A rotating magazine of drill rods, about 1 t when full, turns on a central steel tube of 139.7 mm outside and 123.7 mm inside. Its lower end needs a journal.

Taking the tube's end as datum, the bearing's thrust face lies 22 mm below it and is 116 mm across. The bearing's 60 mm bore runs on down to 90 mm, and a fixed plate lies at 100 mm. Upright on the seabed, the full 10 kN rests on the thrust face. Lying on a rolling ship, the journal takes up to 10 kN sideways. It turns at about 2 rpm with seawater as its only lubricant. Four a year.

Seawater is the lubricant, so the running surfaces must not rust. That rules out plain steel and paint here, and 316 is enough at 2 rpm.

One turned piece does three jobs. A 15 mm spigot of 123.2 mm enters the tube with 0.25 mm a side, which centres it for welding. A flange 22 mm thick, as wide as the tube, brings its lower face exactly to the thrust face and covers all of it. Below that runs a shaft of 59.9 mm, 0.1 under the bore, which ends level with the bearing and 10 mm clear of the plate. A 2 mm lead on its tip helps it find the bore when a tonne of magazine is lowered in.

Sideways, 10 kN acts about 35 mm from the flange. That is 350 Nm, or 17 MPa in the shaft, so the diameter is set by bearing area and not by strength.

CAD program (CadQuery, mm):

```python
"""Journal."""

import cadquery as cq

FACE_T = 10
BACK_T = 20
RIM_TUBE = (80, 100, 6)
BACK_Y = FACE_T + RIM_TUBE[1]
BASE_Y = BACK_Y + BACK_T
SPINE = (139.7, 8)
SPINE_Y = 230
JOURNAL_D = 60
JOURNAL_L = 70


def turned(profile):
    """Revolves (diameter, z) points about z."""
    return (
        cq.Workplane("XZ")
        .polyline([(d / 2, z) for d, z in profile])
        .close()
        .revolve(360, (0, 0, 0), (0, 1, 0))
    )


SPINE_BORE = SPINE[0] - 2 * SPINE[1]
JOURNAL_Y = BASE_Y + JOURNAL_L + 8  # the magazine's weight bears here

shoulder, end = JOURNAL_Y - SPINE_Y, BASE_Y + 10 - SPINE_Y

result = turned([
    (0, end),
    (JOURNAL_D - 4.1, end),
    (JOURNAL_D - 0.1, end + 2),
    (JOURNAL_D - 0.1, shoulder),
    (SPINE[0], shoulder),
    (SPINE[0], 0),
    (SPINE_BORE - 0.5, 0),
    (SPINE_BORE - 0.5, 14),
    (SPINE_BORE - 2.5, 15),
    (0, 15),
])
```
